A small quadcopter stands on its four motor mounts. Design the mount. Datum: motor axis at the top face of the arm; x points outward along the arm.

1. The arm ends in a ring 1.5 mm thick with an 11.2 mm bore. The mount goes in and out by hand.
2. The motor is a can 8.5 mm in diameter and 20 mm long, its front face at z = 6.8. It also pushes in and out by hand.
3. Two 0.7 mm leads leave the can's bottom and must reach the arm's underside on the -x side. Their plug, 4.2 x 3 mm, follows when a motor is changed.
4. The floor is at z = -17.5.
5. A guard passes over the mount from below through a 13.4 mm opening. Above the ring its barbs come in to radius 7.7.
6. Loads: 0.33 N upward, 5 mN m at stall, motor vibration, and landings by a 75 g aircraft.
7. Make 80,000 a year.

Gripping, damping and landing all suit rubber, so the mount is one EPDM moulding.

A groove 11.6 mm in diameter and 1.3 mm wide is squeezed by the ring both ways. Above it a 14.8 mm collar stays inside the guard's barbs. Below it a 12.6 mm bead tapers down, so that it buttons through the bore and still passes the guard.

The cup's bore is 8.3 mm, 0.2 mm under the can. Friction has to hold 5 mN m / 4.25 mm = 1.2 N at stall. The can rests on a ledge at z = -13.2, over a 6.4 mm well that gives the leads room to turn.

Two windows, 4.4 x 6.6 mm, open the cup along the arm. The plug fits through them. On the inner side a 2.4 mm slot runs from the window down past the ledge, and the leads climb there. The foot flares from a 9 mm neck to 11 mm and is hollow, so its edge gives on landing.

The part in build123d (millimetres):

```python
"""Motor holder."""

import functools
from build123d import *

DECK = 17.5
PLATE_T = 1.5
RING_BORE = 11.2
CAN_D = 8.5
CAN_L = 20
CAN_TOP = 6.8
COLLAR_D, COLLAR_H, STEP_D, STEP_H = 14.8, 1.7, 11.4, 2.7
CUP_D, CUP_BORE, BEAD_D, BEAD_H = RING_BORE, CAN_D - 0.2, 12.6, 1.6
GROOVE_D, GROOVE_W = RING_BORE + 0.4, PLATE_T - 0.2  # the plate's ring squeezes the groove both ways
SEAT_Z = CAN_TOP - CAN_L
NECK_D, NECK_Z, FOOT_D, FOOT_LIP = 9, -15, 11, 0.7
WELL_D = 6.4  # room for the leads under the motor, open through the foot
WINDOW_W, WINDOW_TOP, WINDOW_FOOT = 4.4, -4.2, -10.8
LEAD_WAY_W, LEAD_WAY_FOOT = 2.4, -15.4


def holder_hollows():
    """The motor's seat with the well under it, as a half section."""
    return [(0, STEP_H), (CUP_BORE / 2 + 0.3, STEP_H), (CUP_BORE / 2, STEP_H - 0.5), (CUP_BORE / 2, SEAT_Z), (WELL_D / 2, SEAT_Z),
            (WELL_D / 2, NECK_Z - 0.5), (FOOT_D / 2 - 1.2, -DECK), (0, -DECK)]


@functools.cache
def make_motor_holder():
    with BuildPart() as holder:
        with BuildSketch(Plane.XZ) as side:
            Polygon((0, -DECK), (FOOT_D / 2, -DECK), (FOOT_D / 2, FOOT_LIP - DECK), (NECK_D / 2, NECK_Z), (CUP_D / 2, NECK_Z + 1.8),
                    (CUP_D / 2, -PLATE_T - BEAD_H), (BEAD_D / 2, -PLATE_T - 0.6), (BEAD_D / 2, -GROOVE_W), (GROOVE_D / 2, -GROOVE_W), (GROOVE_D / 2, 0),
                    (COLLAR_D / 2, 0), (COLLAR_D / 2, COLLAR_H), (STEP_D / 2, COLLAR_H), (STEP_D / 2, STEP_H), (0, STEP_H), align=None)
            for r, z, radius in ((COLLAR_D / 2, COLLAR_H, 1.2), (STEP_D / 2, STEP_H, 0.7), (CUP_D / 2, NECK_Z + 1.8, 2), (NECK_D / 2, NECK_Z, 0.6)):
                fillet(side.vertices().sort_by_distance((r, z, 0))[0], radius)
            Polygon(*holder_hollows()[::-1], align=None, mode=Mode.SUBTRACT)
        revolve(axis=Axis.Z)
        with BuildSketch(Plane.YZ):
            with Locations((0, (WINDOW_TOP + WINDOW_FOOT) / 2)):
                RectangleRounded(WINDOW_W, WINDOW_TOP - WINDOW_FOOT, 0.7)
        extrude(amount=CUP_D, both=True, mode=Mode.SUBTRACT)
        with BuildSketch(Plane.YZ):  # the leads' way into the inner window
            with Locations((0, (WINDOW_TOP + LEAD_WAY_FOOT) / 2 - 1)):
                RectangleRounded(LEAD_WAY_W, WINDOW_TOP - LEAD_WAY_FOOT - 2, 0.7)
        extrude(amount=-CUP_D, mode=Mode.SUBTRACT)
    return holder.part


result = make_motor_holder()
```
